Outer half of a toy robot's right boot, 100,000 a year. Datum: floor, shin centre and seam; positions are (backward, up). Two rollers, 10 across and 15.4 wide, turn on 2 x 24 pins at (-18, 5) and (22.3, 5), centred on the seam. Pawls 2.6 thick hang on 2 x 14 pins at (-14, 12.9) and (26.3, 12.9). The leg bar, 12.8 wide, lies 2 thick beyond the seam, with flanges reaching 2 into this half; it has a 4.7 hole at (0, 45.5) and a 2.1 hole at (0, 38.6). The inner half brings 2.3 x 8 tapping screws at (0, 45.5), (-23.2, 13.8) and (15.5, 21). Trim: a 19 mm disc at (2, 26.5), its back 14 out, with a 5 mm peg; a 3.2 x 2.2 peg across the seam at (-20.7, 24). A thigh swings down to 54.8, and its 13.6 knee disc, back 8.8 out, is centred at (0, 58.5). The sole must bear 60 N sideways.

The boot is a gearcase and a shell at once, so all its works lie on the seam and are laid in before it closes. Moulded ABS, 1.5 mm thick, gives the seats and the shape together.

- The sole stands 1 mm above the floor, so only the rollers touch. It is 64.9 long and reaches 19.7 outward, so it catches the toy when it tilts.
- Each axle sits about 4 mm deep in a block beside its roller. The pawl pins have posts of their own. A rib catches the heel pawl when the toy lies upside down.
- The bar's joint takes the sideways load. A 6 mm boss, stouter than the 4.8 of the others, sends a 2.8 long spigot through the bar, and a dowel below stops it turning.
- The rim ends at 54, under the swinging thigh, and a recess clears the knee disc.
- The toe slots are 0.9 deep. The wall behind them is thickened to 1.95, so about 1 mm remains. The slots lie across the mould's pull, so a slide that draws forward from the toe must form them.

CAD program (CadQuery, mm):

```python
"""Boot outer right. X runs backward and Y up from the floor. It is drawn as the left boot's half, with Z outward from the seam, and mirrored last, so here outward is -Z."""

import math
import cadquery as cq

OUTER = 1
wall = 1.5
lead_in = 0.4
play = 0.1
glue_gap = 0.05
slim, shut = 0.7, 3  # the draft of ribs, bosses and wells, and of openings where steel shuts on steel
reach = 26  # ribs and bosses run out into the wall within this depth
pilot_d, spigot_d, boss_d = 1.8, 4.6, 4.8
boss_meet, boss_sink = 0.9, 0.8
dowel_d, dowel_post_d, dowel_length = 2, 4, 2.4
pin_seat_d = 2.05
long_pin = 14
axle_pin = 24
knee_z = 58.5
bar_half = 6.4
bar_t = 2
bar_flange = (-7, 2)
sole_rows = [(1, -32, 30.3, 18.7, 18.7, 2.6), (3, -33.2, 31.4, 19.6, 19.6, 2.6), (10.4, -33.4, 31.5, 19.7, 19.7, 2.6)]
foot_rows = [(5, -32.8, 30.9, 19.1, 19.1, 2.6), (11, -32.5, 30.8, 19, 19, 2.6), (16, -30.9, 30, 18.2, 18.2, 2.55), (21, -27.4, 26.2, 16, 16, 2.5),
             (25, -22.4, 21, 13.2, 13.2, 2.4), (27.8, -16.6, 14, 10.2, 10.2, 2.3), (29.2, -11, 8, 7, 7, 2.2)]
heel_taper = 0.12
shin_rows = [(14, -12.6, 16.5, 11.5, 11.5, 2.4), (24, -12.8, 17.3, 13.2, 14, 2.4), (30.5, -13.2, 17.4, 14.9, 16.8, 2.4), (35, -13, 16.8, 15, 17, 2.4),
             (41, -12.2, 15, 14.2, 14.6, 2.4), (46, -11.8, 13.3, 13.8, 11.6, 2.5), (53, -11.8, 12, 13.6, 8.4, 2.6)]
collar_rows = [(50.2, -13, 13.4, 14.7, 10.4, 2.8), (54, -13.6, 13.6, 14.8, 10.2, 2.8)]
cheek, cheek_depth = [(-13, 4, 1), (9, 4, 1), (6, 14.2, 2), (-10, 14.2, 2)], 20.6
instep, instep_d, instep_half = (-13, 30.6), 8, 6.3
toe_slots, toe_slot_w, toe_slot_z, toe_slot_depth = (3.4, 10.2), 3.4, (12.7, 20.8), 0.9
ankle = (2, 26.5)
ankle_d = 19
ankle_seat = (11.5, 14)
ankle_peg_d = 5
knee_d = 13.6
knee_seat = (14.2, 8.8)
band_peg = (-21.8, -19.6, 1.6, 24)  # from, to, half width, foot
boot_screws = [(-23.2, 13.8), (15.5, 21)]
bar_screw, bar_dowel = (0, 45.5), (0, 38.6)
roller_y = (-18, 22.3)
tyre_d = 10
roller_half = 7.7
pawl_pivot, pawl_half = (4, 7.9), 1.3  # from the roller's axis
pawl_stop = (-2.9, -1.6, 7, 10)
axle_z, bar_meet = tyre_d / 2, bar_t + boss_sink


def oblong(x0, x1, y0, y1, r=0):
    return [(x0, y0, r), (x1, y0, r), (x1, y1, r), (x0, y1, r)]


def corners(points):
    """Each corner with its radius and the ways into and out of it."""
    spots = [cq.Vector(p[0], p[1]) for p in points]
    for k, p in enumerate(spots):
        yield p, (*points[k], 0)[2], (p - spots[k - 1]).normalized(), (spots[(k + 1) % len(spots)] - p).normalized()


def grown(points, by):
    """The outline moved outward."""
    hand_of = math.copysign(1, sum(a[0] * b[1] - b[0] * a[1] for a, b in zip(points, points[1:] + points[:1])))
    out = []
    for p, r, u, v in corners(points):
        q = p + cq.Vector(u.y + v.y, -u.x - v.x) * (hand_of * by / (1 + u.dot(v)))
        out.append((q.x, q.y, r and max(r + by * hand_of * math.copysign(1, u.cross(v).z), 0.2)))
    return out


def contour(points, z=0):
    """The outline as a closed wire of lines and corner arcs."""
    stops = []
    for p, r, u, v in corners(points):
        p, turn = p + cq.Vector(0, 0, z), u.getAngle(v) / 2
        stops.append([p - u * (r * math.tan(turn)), p + (v - u).normalized() * (r * (1 / math.cos(turn) - 1)), p + v * (r * math.tan(turn))] if r else [p])
    edges = []
    for here, then in zip(stops, stops[1:] + stops[:1]):
        if len(here) > 1:
            edges.append(cq.Edge.makeThreePointArc(*here))
        edges.append(cq.Edge.makeLine(here[-1], then[0]))
    return cq.Wire.assembleEdges(edges)


def prism(points, z0, z1, draft=1.0):
    """The outline at z0, drawn to z1 and narrowing by the draft (widening, if that is negative)."""
    if not draft:
        return cq.Workplane(obj=cq.Solid.extrudeLinear(contour(points, z0), [], cq.Vector(0, 0, z1 - z0)))
    end = grown(points, -abs(z1 - z0) * math.tan(math.radians(draft)))
    return cq.Workplane(obj=cq.Solid.makeLoft([contour(points, z0), contour(end, z1)], True))


def post(at, d, z0, z1, draft=0.0):
    """A round post or hole, d across at z0."""
    length = abs(z1 - z0)
    seat = cq.Vector(*at, z0), cq.Vector(0, 0, math.copysign(1, z1 - z0))
    if draft:
        solid = cq.Solid.makeCone(d / 2, d / 2 - length * math.tan(math.radians(draft)), length, *seat)
    else:
        solid = cq.Solid.makeCylinder(d / 2, length, *seat)
    return cq.Workplane(obj=solid)


def web(x0, x1, y0, y1, tip):
    """A rib that stands from the wall to the depth of its tip."""
    return prism(oblong(x0, x1, y0, y1), tip, reach, -slim)


def several(*parts):
    """The parts on one stack, to be cut or joined at once."""
    return cq.Workplane().newObject([part.val() for part in parts])


def half_section(a, b, depth, n, taper):
    """Half a superellipse over the chord from a to b. It starts just under the parting and leans in from there, for draft."""
    middle, half, under = (a + b) * 0.5, (a - b) * 0.5, 0.5
    lean = min(0.03 * depth / half.Length, 0.5)
    turns = [k * math.pi / 200 for k in range(201)]
    rise = [abs(math.sin(t)) ** (2 / n) if 0 < k < 200 else 0 for k, t in enumerate(turns)]
    fine = [middle + half * ((1 - lean * r) * math.copysign(abs(math.cos(t)) ** (2 / n), math.cos(t)))
            + cq.Vector(0, 0, (depth + under) * r * (1 + taper * math.cos(t)) - under) for t, r in zip(turns, rise)]
    run = [0]
    for p, q in zip(fine, fine[1:]):
        run.append(run[-1] + (q - p).Length)
    points = [fine[0]]
    for k in range(1, 10):
        s = run[-1] * k / 10
        i = sum(length <= s for length in run) - 1
        points.append(fine[i] + (fine[i + 1] - fine[i]) * ((s - run[i]) / (run[i + 1] - run[i])))
    points.append(fine[-1])
    ways = [(half * -lean + cq.Vector(0, 0, way * depth)).normalized() * (run[-1] / 10) for way in (1, -1)]
    curve = cq.Edge.makeSpline(points, tangents=ways, parameters=list(range(11)), scale=False)
    return cq.Wire.assembleEdges([curve, cq.Edge.makeLine(fine[-1], fine[0])])


def even(rows):
    """Rows at even steps, on curves that pass through the given ones and never overshoot them."""
    steps = [max(math.dist(a[:2], b[:2]), math.dist(a[2:4], b[2:4])) for a, b in zip(rows, rows[1:])]
    rates = [[(v - u) / h for u, v in zip(a, b)] for a, b, h in zip(rows, rows[1:], steps)]
    slopes = [rates[0], *([2 * p * q / (p + q) if p * q > 0 else 0 for p, q in zip(a, b)] for a, b in zip(rates, rates[1:])), rates[-1]]
    out, count = [], 2 * len(rows) - 1
    for i in range(count):
        s, k = i * sum(steps) / (count - 1), 0
        while k < len(steps) - 1 and s > steps[k]:
            s, k = s - steps[k], k + 1
        t, h = s / steps[k], steps[k]
        out.append([(1 + 2 * t) * (1 - t) ** 2 * a + t * (1 - t) ** 2 * h * p + t * t * (3 - 2 * t) * b + t * t * (t - 1) * h * q
                    for a, b, p, q in zip(rows[k], rows[k + 1], slopes[k], slopes[k + 1])])
    return out


def above(plane):
    """The space on the plane's upper side."""
    return cq.Workplane(plane).rect(200, 200).extrude(200)


def hull(rows, inset=0.0, taper=0.0):
    """A smooth half body over the parting, through rows (x0, y0, x1, y1, depth, n), set in all round. Its two ends are flat and have draft."""
    rows = [(cq.Vector(*r[:2]), cq.Vector(*r[2:4]), *r[4:]) for r in even(rows)]
    up = cq.Vector(0, 0, 1)
    sections = []
    for k, (a, b, depth, n) in enumerate(rows):
        before, after = rows[max(k - 1, 0)], rows[min(k + 1, len(rows) - 1)]
        step = (after[0] + after[1] - before[0] - before[1]) * 0.5
        normals = [(after[i] - before[i]).cross(up).normalized() for i in (0, 1)]
        moves = [v * (math.copysign(1, v.dot(way)) * inset) for v, way in zip(normals, (b - a, a - b))]
        slope, shift = (after[2] - before[2]) / step.Length, (moves[0] + moves[1]).dot(step.normalized()) / 2
        past = step.normalized() * (0.3 * (k == len(rows) - 1) - 0.3 * (k == 0))
        sections.append(half_section(a + moves[0] + past, b + moves[1] + past, depth + slope * shift - inset * math.hypot(1, slope), n, taper))
    body = cq.Workplane(obj=cq.Solid.makeLoft(sections)).intersect(above(cq.Plane.XY()))
    for (a, b, *_), (c, d, *_) in ((rows[0], rows[1]), (rows[-1], rows[-2])):
        way = (b - a).cross(up).normalized()
        way = way * math.copysign(1, way.dot(c + d - a - b))
        body = body.intersect(above(cq.Plane(a + way * inset, b - a, way - cq.Vector(0, 0, 0.02))))
    return body


def boss(at, tip=0.0, d=boss_d):
    """A screw boss that stands from the wall, cored down to it."""
    return post(at, d, tip, reach, -slim).cut(post(at, pilot_d, tip, reach, slim))


def funnel(at, d, mouth, size=lead_in):
    """The lead-in of a hole that runs from its mouth toward +Z."""
    return post(at, d + 2 * size, mouth, mouth + size + 0.1, 45)


def pointed(at, d, root, tip, draft=0.0):
    """A post with a lead-in at its tip."""
    return post(at, d, root, tip, draft).edges("<Z").chamfer(0.3)


def pin_seat(at, floor, mouth, d=pin_seat_d):
    """It has the least draft, so that the pin stands upright in it."""
    return post(at, d - 0.03, floor, mouth, -0.6).union(funnel(at, d, mouth))


def spigot(at, meet=boss_meet):
    """The end of a boss that passes the seam and centres the other half."""
    return pointed(at, spigot_d, 0, -meet, slim).cut(post(at, pilot_d, 0, -meet))


def dowel_post(at, tip=0.0):
    return post(at, dowel_post_d, tip, reach, -slim)


def boot_part(rows, inset=0.0, taper=0.0):
    return hull([(r[1], r[0], r[2], r[0], r[3 + OUTER], r[5]) for r in rows], inset, taper)


def foot_form(inset=0.0):
    return boot_part(foot_rows, inset, heel_taper)


def boot_form(inset=0.0):
    form = foot_form(inset).union(several(boot_part(sole_rows, inset, heel_taper), boot_part(shin_rows, inset)))
    if not inset:
        lug = post(instep, instep_d, 0, instep_half, 2).edges(">Z").chamfer(1)
        form = form.union(several(boot_part(collar_rows), lug, prism(cheek, 16, cheek_depth, 4)))
    else:
        form = form.union(post(instep, instep_d - 2 * inset, 0, instep_half - inset, 2))
    return form.cut(several(post(ankle, ankle_d + 0.4 + 2 * inset, ankle_seat[OUTER] - inset, reach, -1),
                            post((0, knee_z), knee_d + 0.6 + 2 * inset, knee_seat[OUTER] - 0.2 - inset, reach, -1)))


def boot_notches():
    """Openings on the seam: for the leg bar, the toe band's peg and the two rollers."""
    top = collar_rows[-1][0]
    return [prism(oblong(-bar_half - 0.45, bar_half + 0.45, top - 3.2, top + 0.6), -1, abs(bar_flange[OUTER]) + play, shut),
            prism(oblong(band_peg[0] - glue_gap, band_peg[1] + glue_gap, band_peg[3] - 1.5, 28), -1, band_peg[2] + glue_gap, 0),
            *(prism(oblong(y - 5.6, y + 5.6, 0.4, 3.4), -1, roller_half + 0.2, shut) for y in roller_y)]


def make_boot_outer_left():
    pawl_pins = [(y + pawl_pivot[0], axle_z + pawl_pivot[1]) for y in roller_y]
    inside = [prism([(y - 2, 1), (y + 2, 1), (y + 2, axle_z + 2.1, 1.9), (y - 2, axle_z + 2.1, 1.9)], roller_half + 0.2, reach, -slim) for y in roller_y]
    inside += [dowel_post(at, pawl_half + 0.15) for at in pawl_pins]
    inside.append(web(*pawl_stop, -0.1).translate((roller_y[1], axle_z, 0)))
    inside.append(web(-40, -20, toe_slot_z[0] - 1, toe_slot_z[1] + 1, -0.1).cut(foot_form(wall + toe_slot_depth / 2)))  # thicker behind the toe slots
    inside += [*(boss(at) for at in boot_screws), boss(bar_screw, 0, boss_d + 1.2), dowel_post(bar_dowel)]

    slot_floor = foot_form(toe_slot_depth)
    slots = [prism(oblong(-40, -20, *toe_slot_z), x - toe_slot_w / 2, x + toe_slot_w / 2, 0).cut(slot_floor) for x in toe_slots]
    seats = [*(pin_seat((y, axle_z), axle_pin / 2 + play, roller_half + 0.2) for y in roller_y),
             *(pin_seat(at, long_pin / 2 + play, pawl_half + 0.15) for at in pawl_pins)]
    return (
        boot_form()
        .cut(several(*slots))
        .cut(boot_form(wall).cut(several(*inside)))
        .cut(several(*seats, post(ankle, ankle_peg_d + 0.15, 8, reach), *boot_notches()))
        .union(several(*(spigot(at) for at in boot_screws), spigot(bar_screw, bar_meet), pointed(bar_dowel, dowel_d, 0.5, -bar_t - dowel_length)))
    )


result = make_boot_outer_left().mirror("XY")
```
